Floor of a chiller cabinet, 1,000 a year, often damp. Datum: x from the centreline, y back from the case front, z from the ground.

- Castors 70 high, M10 stems, heads 36 across, at x ±125, y 68 and 362. Wheels trail 22; any one pushes up with 470 N.
- M6 feet on top: compressor x −13 and 89, y 202.5 and 367.5; pump x −139 and −51, y 202 and 278; receiver x 0 and 64, y 123.
- ST4.2 screws rise into posts at x −139.2, y 95 and 139, and at x 139.2, y 240 and 284.
- Front frame (face y 2.7) and rear panel (face y 427.3) each send in three ST4.2 screws at z 82, x 0 and ±137.
- Hose grommet for a 20 hole: x −82, y 400.
- Side covers: x ±157.8.

The castors decide the sheet. 470 N on a 22 mm trail is 10.3 N·m. Shared by the sheet on both sides of a 36 mm head, it gives 6 × 5,170 / (36 × 2²) = 215 MPa in 2 mm. Mild DC01 can yield at 140 MPa, so I take S355.

The pan is laser cut, bent and zinc-plated against the damp. All four edges turn up by 20 mm. This stiffens the floor between the castors and gives frame and rear panel a face to screw to. The corners stay open, so the brake needs no welding after it.

The six frame and panel screws cut their own thread in 3.5 mm holes, the core size for ST4.2 in 2 mm of this steel. Post screws pass through 5 mm holes, which leave play for the posts. The M6 feet get 6 mm holes for press-in studs, so nobody holds a bolt head from below. Castor stems have 10.5 mm holes.

The part in FreeCAD (millimetres):

```python
"""Base pan. Carries compressor and pump"""

import math
import FreeCAD as App
import Part
from FreeCAD import Vector

X, Y, Z = Vector(1, 0, 0), Vector(0, 1, 0), Vector(0, 0, 1)
BOTH = (-1, 1)
DEPTH = 430
SKIN = 1.2
SHEET = 1.5
PLATE = 2
BASE_Z = 70
BASE_LEG = 20
PAN_HALF = 157.5
REAR_Y = DEPTH - SKIN
INNER_FRONT, INNER_REAR = SKIN + SHEET, REAR_Y - SHEET
WIDE_M4 = 5
GROMMET = 20
BASE_PILOT = 3.5  # DIN 7975 core hole for ST4.2 in 2 mm of S355
CASTOR_X = 125
CASTOR_YS = (68, 362)
POST_YS = (117, 262)
PIPE_X = 138
POT_AT = Vector(38, 285, BASE_Z)
POT_FEET = (102, 165)
RECEIVER_AT = Vector(32, 161, BASE_Z)
RECEIVER_FEET = (32, -38)
CLIP_H = 6.3
CLIP_STAND = 4
WELL_X = -82
PUMP_AT = Vector(-95, 240, BASE_Z)
PUMP_FEET = (88, 76)
OVERFLOW_Y = 400

BASE_SCREWS = [Vector(x, y, BASE_Z + 12) for y in (SKIN, REAR_Y) for x in (-137, 0, 137)]
POST_SCREWS = [Vector(s * (PIPE_X - CLIP_H - CLIP_STAND + 11.5), y + t * 22, BASE_Z) for s, y in zip(BOTH, POST_YS) for t in BOTH]
GROMMETS = [Vector(WELL_X, OVERFLOW_Y, BASE_Z)]
POT_STUDS = [POT_AT + Vector(s * POT_FEET[0] / 2, t * POT_FEET[1] / 2, 0) for s in BOTH for t in BOTH]
PUMP_STUDS = [PUMP_AT + Vector(s * PUMP_FEET[0] / 2, t * PUMP_FEET[1] / 2, 0) for s in BOTH for t in BOTH]
FOOT_STUDS = PUMP_STUDS + [RECEIVER_AT + Vector(s * RECEIVER_FEET[0], RECEIVER_FEET[1], 0) for s in BOTH]
CASTORS = [Vector(s * CASTOR_X, y, BASE_Z) for y in CASTOR_YS for s in BOTH]


def holes(places, d, way=Z, depth=12):
    return [Part.makeCylinder(d / 2, depth, place - way * (depth / 2), way) for place in places]


def flange(middle, out, length, t, leg, gap):
    """A bent edge of the sheet, its outer face through middle and facing out."""
    along = out.cross(Z)
    start = middle - along * (length / 2)

    def point(u, v):
        return start + out * u + Z * v

    def bend(r, a, b):
        k = r * math.sqrt(0.5)
        return Part.Arc(a, point(k - 2 * t, 2 * t - k), b).toShape()

    a, b, c, d, e = point(-gap, 0), point(-2 * t, 0), point(0, 2 * t), point(0, leg), point(-t, leg)
    f, g, h = point(-t, 2 * t), point(-2 * t, t), point(-gap, t)
    profile = Part.Wire([
        Part.makeLine(a, b),
        bend(2 * t, b, c),
        Part.makeLine(c, d),
        Part.makeLine(d, e),
        Part.makeLine(e, f),
        bend(t, f, g),
        Part.makeLine(g, h),
        Part.makeLine(h, a),
    ])
    return Part.Face(profile).extrude(along * length)


def tray(z, x0, x1, y0, y1, t, leg):
    """A sheet at height z with flanges at x0, x1, y0 and y1, bent at radius t. The corners are relieved."""
    gap = 2 * t + 1
    xa, xb, ya, yb = x0 + gap, x1 - gap, y0 + gap, y1 - gap
    xm, ym = (xa + xb) / 2, (ya + yb) / 2
    sheet = Part.makeBox(xb - xa, yb - ya, t, Vector(xa, ya, z))
    flanges = [
        flange(Vector(x0, ym, z), -X, yb - ya, t, leg, gap),
        flange(Vector(x1, ym, z), X, yb - ya, t, leg, gap),
        flange(Vector(xm, y0, z), -Y, xb - xa, t, leg, gap),
        flange(Vector(xm, y1, z), Y, xb - xa, t, leg, gap),
    ]
    return sheet.multiFuse(flanges).removeSplitter()


pan = tray(BASE_Z, -PAN_HALF, PAN_HALF, INNER_FRONT, INNER_REAR, PLATE, BASE_LEG)
pan = pan.cut(
    holes(BASE_SCREWS, BASE_PILOT, Y)
    + holes(CASTORS, 10.5)
    + holes(POT_STUDS + FOOT_STUDS, 6)
    + holes(POST_SCREWS, WIDE_M4)
    + holes(GROMMETS, GROMMET)
)

result = pan
Part.show(result)
```
